The end of an adjusting screw pushes a slide through this small contact piece. The screw turns while the slide does not, so the piece rubs lightly on one spot.

Interfaces, measured from the screw's end face:
- a bore in the screw, 3.97 mm in diameter and 4 mm deep;
- a flat, hardened steel anvil, 6 mm across, whose face lies 1 mm beyond the screw's end.

It must push at one point near the axis even if the anvil stands a few degrees out of square. The steady force is up to 74 N. It reaches about 490 N if someone turns the knob against a set lock, and neither surface may be dented by that, since a dent would show as an error in fine positioning. Saline vapour is present. 200 pieces are made a year.

Contact pressure decides the shape. On a flat steel face it is (6 F E² / (π³ R²))^(1/3), with E = 110 GPa for the pair. A hemisphere of the pin's own 2 mm radius would reach 6.6 GPa at 490 N, enough to dent hardened steel. A much flatter end of 12 mm radius brings this to 2.0 GPa, and to 1.1 GPa at 74 N.

The end is still round enough. It falls back 0.17 mm at the pin's edge, and the contact stays on the sphere up to about 9 degrees of tilt.

The pin is 4 mm in diameter and 5 mm long. It presses 4 mm deep into the screw and stands 1 mm out. A 0.4 mm chamfer at the back leads it in.

I choose 440C because it hardens to 58 HRC and resists corrosion. The pin is turned with grinding stock, hardened, then ground on its diameter and ball end.

CAD program (CadQuery, mm):

```python
"""Ball tip. z = 0 is the point of the ball end, and z runs back into the screw, whose end face lies at z = 1."""

import math
import cadquery as cq

EDGE = 0.4  # chamfer of small turned pieces
BALL_R = 12
BALL_D = 4
BALL_L = 5


def crown(r):
    """How far the ball end falls back at radius r."""
    return BALL_R - math.sqrt(BALL_R ** 2 - r ** 2)


r = BALL_D / 2
result = (
    cq.Workplane("XZ")
    .moveTo(0, 0)
    .threePointArc((r / 2, crown(r / 2)), (r, crown(r)))
    .lineTo(r, BALL_L - EDGE)
    .lineTo(r - EDGE, BALL_L)
    .lineTo(0, BALL_L)
    .close()
    .revolve(360, (0, 0, 0), (0, 1, 0))
)
```
